The tilt drive of a dental mill's disc holder must be shut in against abrasive dust and air jets. This part closes its inner side, its rear and the floor behind the base; a cover and an end panel close the rest.

Datum: base top under the crossing axes; x right, y rearward, z up, mm.
- Support: left face x 93.5, y -25 to 34, 96 high; M3 threads at y ±20, z 7 and 37.
- Frame: tilts left of x 90.
- At z 75, a 31 shaft (y 0) and 5 pin (y 28) pass leftward.
- Base ends at y 65; motor at y 69.
- Rear: M16 cable gland at x 154, z 16.
- Cover, 0.9 thick, outer line (y, z): (93, 97), (-38, 97), (-57, 38.5), (-57, 0). M3 screws at x 99.5: y -31 and 85 on top, z 7 in front.
- End panel, outer face x 172: M3 threads at x 164.5, z 39 and 87.
- 1,000 a year.

Between the support and the moving frame there are only 3.5 mm, so the inner wall must be thin sheet. It is 1.52 mm steel, clamped flat on the support, and leaves 2 mm to the frame. Laser cutting and folding need no tooling at 1,000 a year. All bends have one inside radius, 1.5 mm, and the part is painted black.

The rear wall is folded from the inner wall at y 93. This leaves 22 mm behind the motor for the gland and the cable. Since the base ends at y 65, a lip and a flap close the floor behind it.

Lips 12.5 mm wide carry the cover, 0.9 mm inside its outer line. Clinch nuts give them M3 threads, which thin sheet could hardly hold itself. An M3 clinch nut needs 4.8 mm from its centre to the edge. A top lip that ended with its bend would leave only 3.8 mm at y -31 and 4.7 mm at y 85. So it runs on past the bend at both ends, to 5 mm beyond each nut, and the cover's screws stay where they are. The top lip is interrupted where the support fills the gap.

The shaft's hole is 32 mm and the pin's 6 mm, so neither rubs. The end panel's screws pass through 4 mm holes, which take up the spread of the bends.

The model, in FreeCAD:

```python
"""Side housing."""

import math

import FreeCAD as App
import Part
from FreeCAD import Vector

CLEAR = {2.5: 2.9, 3: 3.4, 4: 4.5}
COVER_HOLE, CLINCH_HOLE = 4, 4.2  # M3 through a bent sheet; seat of an M3 clinch nut
COVER_T, WALL_T, BEND_R = 0.91, 1.52, 1.5
FOLD = WALL_T + BEND_R
LIP = 12.5
NUT_EDGE = 5  # from a top nut to the end of its lip; an M3 clinch nut needs 4.8
SEAM = 0.3
BASE_Y = (-57, 65)
AXIS_Z = 75
STOP_R = 28
STOP_D = 5
LEAD = 0.5  # extra room in the reliefs beside the folds
STEP_D = 31
RIGHT_Y = (-25, 34)
SIDE_X, SIDE_BACK, SIDE_TOP = (92, 172), 93, 97
SIDE_LINE = [(SIDE_BACK, SIDE_TOP), (-38, SIDE_TOP), (BASE_Y[0], 38.5), (BASE_Y[0], SEAM)]
SIDE_SCREW_X, TOP_SCREW_Y, LOW_SCREW_Z = (99.5, 164.5), (-31, 85), 7
WALL_SCREWS = [(y, z) for y in (-20, 20) for z in (7, 37)]
PANEL_SCREW_Z = (39, 87)
GLAND_X = 154
GLAND_Z = 16
GLAND_HOLE = 16.6
RIGHT_X = SIDE_X[0] + WALL_T

X, Y, Z = Vector(1, 0, 0), Vector(0, 1, 0), Vector(0, 0, 1)


def block(x, y, z):
    """A box between three pairs of limits."""
    return Part.makeBox(x[1] - x[0], y[1] - y[0], z[1] - z[0], Vector(x[0], y[0], z[0]))


def wall_hole(y, z, d):
    """A hole through the side wall."""
    return Part.makeCylinder(d / 2, WALL_T + 2, Vector(SIDE_X[0] - 1, y, z), X)


def back_hole(x, z, d):
    """A hole through the back."""
    return Part.makeCylinder(d / 2, WALL_T + 2, Vector(x, SIDE_BACK + 1, z), -Y)


def inset(line, by):
    """The corners of a polyline, moved to its left."""
    corners = [Vector(u, v, 0) for u, v in line]
    along = [(b - a).normalize() for a, b in zip(corners, corners[1:])]
    normals = [Vector(-d.y, d.x, 0) for d in along]
    pairs = zip(normals[:1] + normals, normals + normals[-1:])
    moved = [p + (m + n) * (by / (1 + m.dot(n))) for p, (m, n) in zip(corners, pairs)]
    return [(p.x, p.y) for p in moved]


def bend(centre, out, up, lip, run):
    """A quarter bend about centre that ends in a straight lip, extruded along run."""
    def at(u, v):
        return centre + out * u + up * v

    s = math.sqrt(0.5)
    edges = [
        Part.Arc(at(0, -FOLD), at(s * FOLD, -s * FOLD), at(FOLD, 0)).toShape(),
        Part.LineSegment(at(FOLD, 0), at(FOLD, lip)).toShape(),
        Part.LineSegment(at(FOLD, lip), at(BEND_R, lip)).toShape(),
        Part.LineSegment(at(BEND_R, lip), at(BEND_R, 0)).toShape(),
        Part.Arc(at(BEND_R, 0), at(s * BEND_R, -s * BEND_R), at(0, -BEND_R)).toShape(),
        Part.LineSegment(at(0, -BEND_R), at(0, -FOLD)).toShape(),
    ]
    return Part.Face(Part.Wire(edges)).extrude(run)


def flange(a, b, length):
    """Folds a flange along x off the edge a to b of the side wall; the wall lies left of the edge."""
    a, b = Vector(SIDE_X[0] + FOLD, *a), Vector(SIDE_X[0] + FOLD, *b)
    along = (b - a).normalize()
    run = along * ((b - a).Length - 2 * SEAM)
    return bend(a + along * SEAM, along.cross(X), X, length - FOLD, run)


edge, corner, seam = BASE_Y[1] + SEAM, SIDE_BACK - FOLD, SIDE_X[0] + LIP + SEAM  # behind the base, a lip and a flap make the floor
back = (SIDE_BACK - WALL_T, SIDE_BACK)

# A wall with lips for clinch nuts under the cover and a flange along its back
top, brow, knee, toe = inset(SIDE_LINE, COVER_T + FOLD)
corners = [(corner, 0), (corner, top[1]), brow, knee, (toe[0], 0)]
outline = [Vector(SIDE_X[0], y, z) for y, z in corners]
wall = Part.Face(Part.makePolygon(outline + outline[:1])).extrude(X * WALL_T)
wall = wall.cut(block((SIDE_X[0], RIGHT_X), (edge - LEAD, corner), (0, FOLD)))
flanges = [
    flange((corner, FOLD), corners[1], FOLD + 1),  # runs into the back
    flange(corners[1], brow, LIP),
    block((SIDE_X[0] + FOLD + LEAD, SIDE_X[0] + LIP), (TOP_SCREW_Y[0] - NUT_EDGE, TOP_SCREW_Y[1] + NUT_EDGE),
          (SIDE_TOP - COVER_T - WALL_T, SIDE_TOP - COVER_T)),  # the top lip runs on past its bend, for the nuts
    flange(brow, knee, LIP),
    flange(knee, corners[4], LIP),
    flange((edge, FOLD), (corner, FOLD), LIP),
]

# The back
panels = [
    block((SIDE_X[0] + FOLD, SIDE_X[1]), back, (FOLD, SIDE_TOP - COVER_T - FOLD - SEAM)),
    block((SIDE_X[0] + FOLD + WALL_T, SIDE_X[1]), back, (FOLD, SIDE_TOP - COVER_T)),
    block((SIDE_X[0] + FOLD + SEAM, seam - LEAD - SEAM), back, (0, FOLD)),
]

# The floor
flap = (seam, SIDE_X[1] - LIP - SEAM)
floor = [
    block((SIDE_X[0] + FOLD + SEAM, seam - SEAM), (corner - 1, SIDE_BACK - WALL_T - SEAM), (0, WALL_T)),
    block(flap, (edge + SEAM, corner), (0, WALL_T)),
    bend(Vector(seam, corner, FOLD), Y, Z, 1, X * (flap[1] - flap[0])),
]

housing = wall.multiFuse(flanges + panels + floor).removeSplitter()

cuts = [
    # the right support fills this gap in the lip
    block(SIDE_X, (RIGHT_Y[0] - SEAM, RIGHT_Y[1] + SEAM), (SIDE_TOP - COVER_T - FOLD - LEAD, SIDE_TOP)),
    Part.makeCylinder(CLINCH_HOLE / 2, FOLD, Vector(SIDE_SCREW_X[0], BASE_Y[0], LOW_SCREW_Z), Y),
    wall_hole(0, AXIS_Z, STEP_D + 1),
    wall_hole(STOP_R, AXIS_Z, STOP_D + 1),
    back_hole(GLAND_X, GLAND_Z, GLAND_HOLE),
]
cuts += [Part.makeCylinder(CLINCH_HOLE / 2, FOLD, Vector(SIDE_SCREW_X[0], y, SIDE_TOP), -Z) for y in TOP_SCREW_Y]
cuts += [wall_hole(y, z, CLEAR[3]) for y, z in WALL_SCREWS]
cuts += [back_hole(SIDE_SCREW_X[1], z, COVER_HOLE) for z in PANEL_SCREW_Z]

result = housing.cut(cuts).removeSplitter()
Part.show(result)
```
